An operator must see into the press but never reach in from the right. Provide a fixed, clear guard for that side.

Datum: the surface on which the press stands, and the middle of its side. The steel bed is 40 mm thick and lies on that surface; the crown runs from 350 to 390 mm. Both are 370 mm long on this side, and their edges can take M5 threads at ±110, at half their thickness. Front and back guards close off both ends of the side, so stay between them.

The nearest moving plate is 45 mm behind the guard's inner face. Someone may push on the middle with 100 N, and a chipped tool could fly against it. Expect temperature swings of 30 K. The guard comes off for tool changes. One for each machine, so 10 a year.

A flying chip rules out glass and acrylic, which crack; polycarbonate dents. The pane is a flat sheet, routed to 369 x 375 mm with R3 corners. That leaves 0.5 mm to the guard at each end.

The sheet is 5 mm thick. Taken as a beam between bed and crown, it bows at most 100 x 350³ / (48 x 2,300 x 3,844) = 10 mm under a push, and the moving plate is 45 mm away.

Four M5 screws hold the pane, two in the bed and two in the crown. Over 350 mm and 30 K, polycarbonate grows about 0.6 mm more than steel. Holes of 6.5 mm let it move without cracking at the screws. The lower edge stands 8 mm above the surface, so the pane doesn't rest on it.

The part in CadQuery (millimetres):

```python
"""Side pane, drawn lying flat. X runs along the press's side from its middle, Y up from the pane's lower edge,
which stands 8 mm above the surface under the press, and Z outward from the pane's inner face."""

import cadquery as cq


def grid(xs, ys):
    return [(x, y) for x in xs for y in ys]


CABINET_TOP = 871
PAD_T = 12
TOP_PLATE_T = 19
TABLE = CABINET_TOP + PAD_T + TOP_PLATE_T
PLATEN = (320, 370)
PLATEN_T = 40
COLUMN_H = 310
BED_TOP = TABLE + PLATEN_T
CROWN_Z = BED_TOP + COLUMN_H
CROWN_TOP = CROWN_Z + PLATEN_T
PANE_T, PANE_Z = 5, (TABLE + 8, CROWN_TOP - 7)
PANE_SCREWS = (-110, 110)

PANE_H = PANE_Z[1] - PANE_Z[0]
PANE_HOLES = grid(PANE_SCREWS, (TABLE + PLATEN_T / 2 - PANE_Z[0], CROWN_Z + PLATEN_T / 2 - PANE_Z[0]))

result = (
    cq.Workplane("XY")
    .box(PLATEN[1] - 1, PANE_H, PANE_T, centered=(True, False, False))
    .edges("|Z")
    .fillet(3)
    .faces(">Z")
    .workplane(origin=(0, 0, 0))
    .pushPoints(PANE_HOLES)
    .hole(6.5)
)
```
